A moulded rubber suction pad, 228 mm across, needs a stiff core by which it is screwed to its carrier. Above the core lies a 3 mm steel plate, 176 mm in diameter. M6 x 14 screws with 1.6 mm washers go down through it, and a G1/8 hose connector with 7 mm of thread passes it. A 42 mm wide channel runs across the plate's middle, so no screw can sit there. From the plate's underside to the slab is 35 mm, shared by core and rubber. The pad may pull with 665 N, or carry 545 N sideways when the slab is upright. The core is bonded in during pressing and curing, and wet air passes its port. The lifter's weight matters. 800 a year.

The core has to be stiff, light and thick enough for threads. A 10 mm disc of 6061-T6 gives the M6 screws 9.4 mm of thread, since plate and washer take 4.6 mm of their 14. At 164 mm in diameter it weighs about 0.57 kg; the same disc in steel would weigh about 1.7 kg.

The diameter leaves rubber all round the rim inside the 228 mm pad. Of the 35 mm in height, 25 mm remain below the disc for the rubber.

Six M6 threads lie on a 152 mm circle, three on each side of the channel, at 45, 90 and 135 degrees and their opposites. Wide spacing keeps the screw forces low when the slab pulls sideways. The G1/8 port sits between two screws, 72 mm from the centre, clear of the channel. The disc is laser-cut and tapped, with no tool to pay for.

The part in build123d (millimetres):

```python
"""Pad insert. Bonded in the rubber"""

from math import cos, radians, sin
from build123d import *

G18 = 9.728
INSERT_D, INSERT_T = 164, 10
PAD_SCREWS = [(76 * cos(radians(a)), 76 * sin(radians(a))) for a in (45, 90, 135, 225, 270, 315)]
PAD_PORT = (72 * cos(radians(292.5)), 72 * sin(radians(292.5)))
d = INSERT_D
t = INSERT_T
screw = 6
port = G18

with BuildPart() as disc:
    with BuildSketch():
        Circle(d / 2)
        with Locations(*PAD_SCREWS):
            Circle(screw / 2, mode=Mode.SUBTRACT)
        with Locations(PAD_PORT):
            Circle(port / 2, mode=Mode.SUBTRACT)
    extrude(amount=t)

result = disc.part
```
